A robotic mower changes its cutting height by sliding the cutter motor up and down; this part holds the motor and guides it. Heights are above the motor's mounting face, at the 40 mm setting. From there it travels 10 mm up and 20 mm down.

- Motor: 42 x 52 mm, shaft down, 16 mm pilot, three M4 holes on a 32 mm circle. Its cable leaves at the top, toward the rear.
- Sleeve: 54.5 mm bore from 32 to 83 mm, slightly wider upward. At the front it has a slot 8.5 mm wide, reaching 33 mm from the axis, with its floor at 43 mm. At the rear it has a notch for the cable, 12 mm wide and open at the top, with its floor at 53 mm.
- Lifting screw: axis 44 mm ahead; root 17 mm, crest 23 mm, pitch 7.5 mm, groove 2.8 mm wide at the root with 22° flanks. Its groove faces the motor at 98 mm.
- Upper stop: a rib at 113 mm, 30 mm ahead of the axis.
- Two fins beside it, 6 mm off-centre, reach 8 mm lower; their front faces are 23 mm from the axis.
- Below, a rubber lip with a bead 2 mm high, from 22 to 24 mm radius, is clamped by a guard and needs 0.5 mm of squeeze.
- Screw thrust: up to 1,260 N. 40,000 a year.

The cup must slide without tilting, so its outside is a straight 54 mm cylinder, long enough to fill the sleeve at every setting. Two side mould halves form it without draft. Their parting lines and the gate lie on two flats, 0.6 mm deep, where they can't scrape.

PA6-GF30 carries the thrust. Two conical teeth, 7.5 mm apart, reach 2.6 mm into the screw's thread. Each has about 20 mm² at its foot, so 1,260 N gives 31 MPa in shear.

They stand on a key 8 mm wide, which stops rotation in the slot. The key's lower end is at 63 mm and lands on the slot's floor after 20 mm; its top meets the rib after 10 mm. There the fins enter the open cup, and its wall can't back away from the screw.

The floor is 3 mm thick, with a step 1.5 mm deep round it that squeezes the 2 mm bead by 0.5 mm. A notch at the rear lets the cable out.

The part in FreeCAD (millimetres):

```python
"""Motor cup, at the 40 mm setting. z = 0 is the ground, and the motor's mounting face is at z = 67; the motor's axis is z, and y points ahead."""

import math
import FreeCAD as App
import Part
from FreeCAD import Vector


def box(x0, x1, y0, y1, z, grow=0):
    x0, x1, y0, y1 = x0 - grow, x1 + grow, y0 - grow, y1 + grow
    return Part.makePolygon([Vector(x0, y0, z), Vector(x1, y0, z), Vector(x1, y1, z), Vector(x0, y1, z), Vector(x0, y0, z)])


def polar(radius, count, start=0):
    return [(radius * math.cos(a := math.radians(start + 360 * k / count)), radius * math.sin(a)) for k in range(count)]


def lean_of(degrees):
    return math.tan(math.radians(degrees))


M4_HOLE = 4.5
CUT_HEIGHT = 40
CUP_FLOOR = 3
LEAD_NOTCH_Z = CUT_HEIGHT + 100
CUP_R, CUP_FLAT, CUP_Z, CUP_TOP_Z, KEY_W, KEY_Z = 27, 0.6, CUT_HEIGHT + 24, CUT_HEIGHT + 130, 8, CUT_HEIGHT + 90
MOTOR_PILOT_D = 16
MOTOR_CIRCLE = 32
HELIX_REACH = 44
HELIX_ROOT_R = 8.5
HELIX_R = 11.5
HELIX_PITCH = 7.5
HELIX_FLANK = 22
HELIX_GAP = 2.8
TOOTH_Z = CUP_TOP_Z - 5
BELLOWS_LIP_R = 22
LIP_BEAD_HEIGHT = 2
LIP_BEAD_SQUEEZE = 0.5
CUP_STEP_Z = CUP_Z + LIP_BEAD_HEIGHT - LIP_BEAD_SQUEEZE


def prism(corners, direction):
    """A block on an outline of 3D corners."""
    points = [Vector(*c) for c in corners]
    return Part.Face(Part.makePolygon(points + points[:1])).extrude(direction)


reach = HELIX_REACH - HELIX_R - 0.3
tip = HELIX_REACH - HELIX_ROOT_R - 0.4

sleeve = Part.makeCylinder(CUP_R, CUP_TOP_Z - CUP_STEP_Z, Vector(0, 0, CUP_STEP_Z))
sleeve = sleeve.makeFillet(0.8, [e for e in sleeve.Edges if abs(e.CenterOfMass.z - CUP_STEP_Z) < 0.01])
lip = Part.makeCone(BELLOWS_LIP_R - 0.5, BELLOWS_LIP_R - 0.4, CUP_STEP_Z - CUP_Z, Vector(0, 0, CUP_Z))
cup = sleeve.fuse(lip).removeSplitter()

# two flats keep parting lines and gate off the sleeve
flat = Part.makeBox(CUP_FLAT + 1, 20, CUP_TOP_Z + 1 - CUP_Z, Vector(CUP_R - CUP_FLAT, -10, CUP_Z))
cup = cup.cut([flat, flat.mirror(Vector(0, 0, 0), Vector(1, 0, 0))])

key = prism(
    [(-KEY_W / 2, CUP_R - 2, KEY_Z), (KEY_W / 2, CUP_R - 2, KEY_Z), (KEY_W / 2, reach - 0.1, KEY_Z), (0, reach, KEY_Z), (-KEY_W / 2, reach - 0.1, KEY_Z)],
    Vector(0, 0, CUP_TOP_Z - KEY_Z),
)

# two teeth ride in the height screw
tooth_r = (HELIX_GAP - 0.05) / 2
tooth_length = tip - reach + 0.5
teeth = [
    Part.makeCone(tooth_r, tooth_r + tooth_length * lean_of(HELIX_FLANK), tooth_length, Vector(0, tip, TOOTH_Z - k * HELIX_PITCH), Vector(0, -1, 0))
    for k in range(2)
]
cup = cup.multiFuse([key] + teeth).removeSplitter()

bore_z = CUP_Z + CUP_FLOOR
bore_r = CUP_R - 3.4
bore_length = CUP_TOP_Z + 1 - bore_z
cup = cup.cut(Part.makeCone(bore_r, bore_r + bore_length * lean_of(0.5), bore_length, Vector(0, 0, bore_z)))

slot_z0, slot_z1 = KEY_Z + 2.5, CUP_TOP_Z + 1
slot = Part.makeLoft(
    [
        box(-1.6, 1.6, CUP_R - 6, CUP_R + 2.2, slot_z0),
        box(-1.6, 1.6, CUP_R - 6, CUP_R + 2.2, slot_z1, (slot_z1 - slot_z0) * lean_of(0.5)),
    ],
    True,
    True,
)
cup = cup.cut(slot)

holes = [Part.makeCylinder((MOTOR_PILOT_D + 0.15) / 2, 5, Vector(0, 0, CUP_Z - 1))]
holes += [Part.makeCylinder(M4_HOLE / 2, 5, Vector(x, y, CUP_Z - 1)) for x, y in polar(MOTOR_CIRCLE / 2, 3, 90)]
cup = cup.cut(holes)

# the cable's way out
notch = prism(
    [(-7, -15, CUP_TOP_Z + 1), (-6, -15, LEAD_NOTCH_Z), (6, -15, LEAD_NOTCH_Z), (7, -15, CUP_TOP_Z + 1)],
    Vector(0, -20, 0),
)
notch = notch.makeFillet(5, [e for e in notch.Edges if abs(e.CenterOfMass.z - LEAD_NOTCH_Z) < 0.01 and abs(e.BoundBox.YLength - 20) < 0.01])
cup = cup.cut(notch)

result = cup.removeSplitter()
Part.show(result)
```
